Closing a quadcopter's arm from below, this part also holds the lower end of the rotor's shaft, the motor and a landing leg. Heights and positions are from the rotor's axis at the arm's underside, x outward. The arm is a shell with 0.95 mm walls: a round pod of 8.75 mm radius, with a blunt nose out to x 10.9, and a beam 9.2 mm wide. Near x −56 the beam's underside steps up to a neck, 3.6 mm up, which ends in the hinge's barrel; the motor's two 0.8 mm leads leave through it, past a notched bulkhead at x −58. It has bosses for 1.4 mm screws at (0, ±8.8), (−34, 0) and (−50.5, 0). A 3.0 × 2.5 mm bush goes on the axis, 2.2 mm up, in line with another that the arm holds 9.1 mm up. The 7 × 20 mm motor lies along x, 5.25 mm up, its front at x −8.3, under saddles of the arm. The leg's tenon, 4.1 mm high, is glued in; it spans x 3.0 to 8.2 and tapers outward from 8.0 to 3.3 mm wide. Its foot, 30.8 mm below, takes 10 N. 200,000 are made yearly.

Two things must not shift: the lower bush and the leg. For the bush, a rim 4.3 mm high stands inside the pod, and four small ribs on it press 0.02 mm into the pod's wall. They centre the cover, so the screws need not. The bush itself is pressed into a short tower on the 1.1 mm floor.

A 10 N side load at the foot makes 10 × 30.8 = 308 N mm at the leg's root. A socket in the thin floor alone would be too shallow, so I fill the outer part of the rim around the tenon to its full 4.3 mm height. Glue fills the 0.1 mm left round the tenon, so that the leg cannot rock.

Two rigid cradles, 1.8 mm long and bored 0.04 mm under the can's diameter, clamp the motor against the arm's saddles. Between them the floor leaves 0.65 mm under the can for a thin pad.

It is injection moulded in ABS, all its ribs and sockets drawn vertically. The heads of the beam's two screws sit in wells, those beside the pod under the ends of their sleeves, and a gap of 0.15 mm runs round the arm's wall.

CAD program (build123d, mm):

```python
"""Front right cover."""

from collections import namedtuple
from functools import cache
from math import acos, atan2, cos, degrees, hypot, radians, sin, tan
from build123d import *

SIDES = (1, -1)  # the arm's two sides, +y and -y
WALL = 1.1  # the cover's floor
THIN = 0.95  # the arm's walls
RIB = 1.2
DRAFT = 1.0
PIN_DRAFT = 0.7  # ribs, bosses and bores
PLAY = 0.2  # between mouldings that move past each other
FILM = 0.03  # between faces that are pushed together and slide on each other
LEAD_IN = 0.35
NIP = 0.02  # by which ribs and saddles are drawn into what they centre
BLEND = 0.35  # on outside edges
SCREW_HEAD_D = 2.7
CLEAR_D = 1.6
WELL_D = 3.0
Arm = namedtuple("Arm", "hinge floor heading hand reach offset step top keel lift lean skew spokes fold brace window")
FRONT = Arm(hinge=(20.9, -25.0), floor=30.8, heading=-41.5, hand=1, reach=73.6, offset=4.35,
            step=54.5, top=9.9, keel=0.6, lift=0, lean=-7, skew=0, spokes=-49, fold=132, brace=12.0, window=8.6)
BEAM_HALF = 4.6
BEAM_BASE = -1.5
NECK_Z = (3.6, 11.4)
STEP_RUN = (1.4, 2.8)  # where the lower step starts and the upper one ends, behind the step
BARREL_R = 5.0
LEAD_NOTCH = (1.2, 7.0)  # the leads pass the neck's bulkhead beyond this y and under this z
POD_R, POD_Z, CAGE_R, CAGE_Z, DISH_Z = 8.75, 10.8, 7.5, 13.5, 12.5
POD_NOSE, POD_NOSE_CORNER, POD_NOSE_Z = 10.9, (9.9, 4.6), 5.3
EAR_Y = 8.8
SLEEVE_D = 3.6
SLEEVE_Z = 6.5
COVER_GAP, COVER_WELL_Z, SLEEVE_WELL, COVER_SCREW_X = 0.15, 1.3, 1.35, -34
RAIL_Y, RAIL_Z, BRIDGE_Z = 2.4, 2.5, 3.8  # the cover's rails beside the motor, and its rib from sleeve to sleeve
RIM_Z = POD_NOSE_Z - THIN - FILM
RIM_RIB_D = 1.6
RIM_RIBS = [(-4.95, 4.95), (5.85, 4.8)]
TENON = (3.0, 8.2, 4.0, 1.65)
MOTOR_D = 7
MOTOR_LEAD_D = 0.8
MOTOR_PAD, PAD_SQUEEZE = (14, 4, 1.0, 0.8), 0.35  # foam that takes up the motor's rattle: long, wide, thick, corner
CRADLES, CRADLE_L, CRADLE_Z = (-10.1, -27.1), 1.8, 3.2  # the cover's rigid saddles, which clamp the can against the arm's
MOTOR_X, MOTOR_Z = -8.3, WALL + MOTOR_PAD[2] - PAD_SQUEEZE + MOTOR_D / 2
SHAFT_D = 1.5
BUSH_D, BUSH_L, BUSH_Z, TOWER_D, CRUSH = 3.0, 2.5, (2.2, 9.1), 5.0, 0.07


def slope(angle):
    return tan(radians(angle))


def polar(r, angle, about=(0, 0)):
    return about[0] + r * cos(radians(angle)), about[1] + r * sin(radians(angle))


def rectangle(x0, x1, y0, y1):
    return [(x0, y0), (x1, y0), (x1, y1), (x0, y1)]


def outline(points):
    """A closed wire. A point of four numbers is reached by an arc through the last two."""
    return Wire([Edge.make_three_point_arc(a[:2], b[2:], b[:2]) if len(b) == 4 else Edge.make_line(a[:2], b)
                 for a, b in zip(points, points[1:] + points[:1])])


def inset(wire, by):
    return wire.offset_2d(-by, kind=Kind.INTERSECTION) if by else wire


def prism(points, z0, z1, draft=0.0, less=0.0, on=Plane.XY):
    """The outline, less a margin, drawn from z0 to z1; it narrows on the way by the draft."""
    wire = points if isinstance(points, Wire) else outline(list(points))
    start = Pos(0, 0, z0) * inset(wire, less)
    if not draft:
        return on.location * Solid.extrude(Face(start), (0, 0, z1 - z0))
    return on.location * Solid.make_loft([start, Pos(0, 0, z1) * inset(wire, less + abs(z1 - z0) * slope(draft))], ruled=True)


def block(x0, x1, y0, y1, z0, z1, draft=0.0):
    return prism(rectangle(*sorted((x0, x1)), *sorted((y0, y1))), z0, z1, draft)


def peg(at, d, z0, z1, draft=0.0):
    """An upright round of diameter d at z0."""
    plane = Plane((*at, z0), z_dir=(0, 0, 1 if z1 > z0 else -1))
    return Solid.make_cone(d / 2, d / 2 - abs(z1 - z0) * slope(draft), abs(z1 - z0),
                           plane) if draft else Solid.make_cylinder(d / 2, abs(z1 - z0), plane)


def post(at, d, z0, z1, draft=PIN_DRAFT, lead=LEAD_IN):
    """An upright round from z0, of diameter d at its chamfered end z1."""
    r, way = d / 2, 1 if z1 > z0 else -1
    return Pos(*at) * turned([(0, z0), (r + abs(z1 - z0) * slope(draft), z0), (r + lead * slope(draft), z1 - way * lead), (r - lead, z1), (0, z1)])


def mouth(at, d, z, way, lead=LEAD_IN):
    """The lead-in of a bore of diameter d that starts at z and runs up (1) or down (-1)."""
    return Solid.make_cone(d / 2 + lead, d / 2 - lead / 2, 1.5 * lead, Plane((*at, z), z_dir=(0, 0, way)))


def rod(d, x0, x1, y=0.0, z=0.0):
    return Solid.make_cylinder(d / 2, abs(x1 - x0), Plane((min(x0, x1), y, z), z_dir=(1, 0, 0)))


def turned(points):
    """A profile of (r, z) revolved about z."""
    return Solid.revolve(Face(Plane.XZ.location * outline(points)), 360, Axis.Z)


ALONG_Y = Plane((0, 0, 0), x_dir=(1, 0, 0), z_dir=(0, -1, 0))  # outlines in (x, z); its z runs toward -y


def pivot(arm):
    return -arm.reach, arm.offset


def neck_face(arm):
    """The neck's straight face, from the beam to where it touches the barrel."""
    start = (-arm.step - STEP_RUN[1], -BEAM_HALF)
    dx, dy = start[0] + arm.reach, start[1] - arm.offset
    return start, polar(BARREL_R, degrees(atan2(dy, dx) - acos(BARREL_R / hypot(dx, dy))) - 3, pivot(arm))


def arm_plan(arm):
    start, touch = neck_face(arm)
    flare, end = polar(BARREL_R, 62, pivot(arm)), (-arm.step - 4.5, BEAM_HALF)
    return [(0, -BEAM_HALF), (0, BEAM_HALF), end, (*flare, (flare[0] + end[0]) / 2, (flare[1] + end[1]) / 2 - 0.45),
            (*touch, *polar(BARREL_R, 160, pivot(arm))), start]


def underside(arm, lift=0.0):
    """The arm's lower edge in (x, z), from the pod's nose to the barrel."""
    return [(20, lift), (-POD_R - 2, lift), (-arm.step - STEP_RUN[0] + lift * 0.65, lift - arm.keel),
            (-arm.step - STEP_RUN[1] - 0.3 + lift * 0.65, NECK_Z[0] + lift), (-arm.reach - 20, NECK_Z[0] + lift)]


def pod_nose_plan():
    x, y = POD_NOSE_CORNER
    return [(0, -POD_R + 0.9), (3.4, -POD_R + 0.75), (x, -y), (x, y, POD_NOSE, 0), (3.4, POD_R - 0.75), (0, POD_R - 0.9)]


def pod(arm, less=0.0):
    """The round pod with its cage and blunt nose; with less, the room inside."""
    top, cage, dish = POD_Z + arm.lift, CAGE_Z + arm.lift, DISH_Z + arm.lift
    waist = POD_R - top * slope(DRAFT)
    if less:
        drum = turned([(0, -0.5), (POD_R - less, -0.5), (waist - less * 1.1, top), (waist - less * 1.1 - 0.5, dish - less), (0, dish - less + 0.3)])
    else:
        drum = turned([(0, 0), (POD_R, 0), (waist, top), (waist - 0.15, top), (waist - 0.2, top + 1), (CAGE_R, cage),
                       (CAGE_R - 1, cage), (CAGE_R - 1.15, dish), (TOWER_D / 2, dish + 0.4), (0, dish + 0.4)])
    nose = prism(pod_nose_plan(), -0.5 if less else 0, POD_NOSE_Z - less, DRAFT, less)
    return [drum, nose if less >= THIN / 2 else nose.fillet(BLEND, nose.edges().group_by(Axis.Z)[-1].filter_by(lambda e: e.center().X > 4))]


def cover_screws(arm):
    return [(-arm.step + 4, 0), (COVER_SCREW_X, 0)]


def bush_seat(z0, z1):
    """A bore with six flats, which the bush crushes, from its mouth to its shoulder."""
    flats = [polar((BUSH_D - CRUSH) / 2 / cos(radians(30)), a) for a in range(0, 360, 60)]
    return (peg((0, 0), BUSH_D + PLAY, z0, z1) & prism(flats, z0, z1)) + mouth((0, 0), BUSH_D - CRUSH, z0, 1 if z1 > z0 else -1, 0.25)


def tenon_plan():
    inner, outer, wide, narrow = TENON
    return [(inner, -wide), (outer, -narrow), (outer, narrow), (inner, wide)]


@cache
def arm_cover(arm):
    """Closes the arm from below, carries the lower bush and the motor's lower saddles"""
    gap = THIN + COVER_GAP
    tail = -arm.reach + BARREL_R + 1
    with BuildPart() as part:
        add([prism(arm_plan(arm), BEAM_BASE, 6, less=gap) & block(tail, MOTOR_X - 0.1, -9, 9, -2, 7),
             peg((0, 0), 2 * (POD_R - gap), 0, 6), prism(pod_nose_plan(), 0, 6, less=gap)])
        add(block(MOTOR_X - 1, -5, -2.1, 2.1, 0, 6))
        add(prism([*underside(arm), *reversed(underside(arm, WALL))], -15, 15, on=ALONG_Y), mode=Mode.INTERSECT)
        # the sleeves are too thin to sink a screw's head in, so they end above it
        add([peg((0, s * EAR_Y), SLEEVE_D + 0.1, SLEEVE_WELL, SLEEVE_Z, PIN_DRAFT) for s in SIDES])
        add([block(-1.6, 1.6, s * (EAR_Y - 3), s * (EAR_Y - 1.4), 0.5, SLEEVE_WELL + 1.2) for s in SIDES])
        add(block(-RIB / 2, RIB / 2, 1.4 - EAR_Y, EAR_Y - 1.4, 0.5, BRIDGE_Z, PIN_DRAFT))
        # the rim, with a way for the pinion, and its centring ribs; at the front it is filled to a socket for the leg
        r, way = POD_R - gap - 0.02, block(-POD_R, -1, -2.4, 2.4, 0, RIM_Z + 1)
        add(turned([(r, 0.5), (r - 0.1, RIM_Z), (r - 1.05, RIM_Z), (r - 1.15, 0.5)]) - way)
        nose = prism(pod_nose_plan(), 0.5, RIM_Z, 1.5, gap + 0.02)
        add((nose if arm == FRONT else nose - peg((0, 0), 2 * r - 1, 0, RIM_Z + 1)) & block(TENON[0] - RIB - 0.1, POD_NOSE, -9, 9, 0, 6, PIN_DRAFT))
        room = Part() + pod(arm, THIN - NIP)
        add([post((x, s * y), RIM_RIB_D, 0.5, RIM_Z - 0.3, lead=0.5) & room for x, y in RIM_RIBS for s in SIDES])
        add([peg((0, s * EAR_Y), d, 0, deep) for s in SIDES for d, deep in ((CLEAR_D, SLEEVE_Z), (SCREW_HEAD_D + 0.1, SLEEVE_WELL))],
            mode=Mode.SUBTRACT)
        # a trough under the motor, from the tower to the nearer screw
        half, front, boss = BEAM_HALF - gap, MOTOR_X - 0.1, WELL_D / 2 + WALL
        trough = block(COVER_SCREW_X + boss, front, -half, half, 0.2, RAIL_Z) + block(front - 1, -TOWER_D / 2 + 1, -2.1, 2.1, 0.2, RAIL_Z)
        add(trough.cut(block(COVER_SCREW_X, front - 2, -RAIL_Y, RAIL_Y, WALL, 5), rod(MOTOR_D + 2 * PLAY, COVER_SCREW_X, MOTOR_X + 0.5, z=MOTOR_Z),
                       *[block(MOTOR_X + 2, 0, s * RIB / 2, s * 3, WALL, 5) for s in SIDES]))
        can = rod(MOTOR_D - 2 * NIP, COVER_SCREW_X, MOTOR_X, z=MOTOR_Z)
        add([block(x - CRADLE_L / 2, x + CRADLE_L / 2, 0.05 - half, half - 0.05, 0.5, CRADLE_Z) - can for x in CRADLES])
        add(peg((0, 0), TOWER_D + 0.1, 0.5, BUSH_Z[0] + BUSH_L, PIN_DRAFT))
        # a rib grips the leads in the notch of the neck's bulkhead
        x = -arm.step - STEP_RUN[1]
        add(block(x - RIB - 0.1, x - 0.2, LEAD_NOTCH[0] + PLAY, half - PLAY, NECK_Z[0] + 0.6, LEAD_NOTCH[1] - MOTOR_LEAD_D))
        add([peg(cover_screws(arm)[0], 2 * boss, 0.6 - arm.keel, COVER_WELL_Z + THIN),
             block(COVER_SCREW_X - boss, COVER_SCREW_X + boss, -half, half, 0.2, COVER_WELL_Z + THIN)])
        add([hole for at in cover_screws(arm) for hole in (peg(at, WELL_D, BEAM_BASE, COVER_WELL_Z), peg(at, CLEAR_D, 0, 4))], mode=Mode.SUBTRACT)
        if arm == FRONT:
            add(prism(tenon_plan(), -0.5, RIM_Z + 0.5, PIN_DRAFT, -0.13), mode=Mode.SUBTRACT)
        add([bush_seat(BUSH_Z[0] + BUSH_L, BUSH_Z[0]), peg((0, 0), SHAFT_D + 0.8, WALL, 5)], mode=Mode.SUBTRACT)
    return part.part


result = arm_cover(FRONT)
```
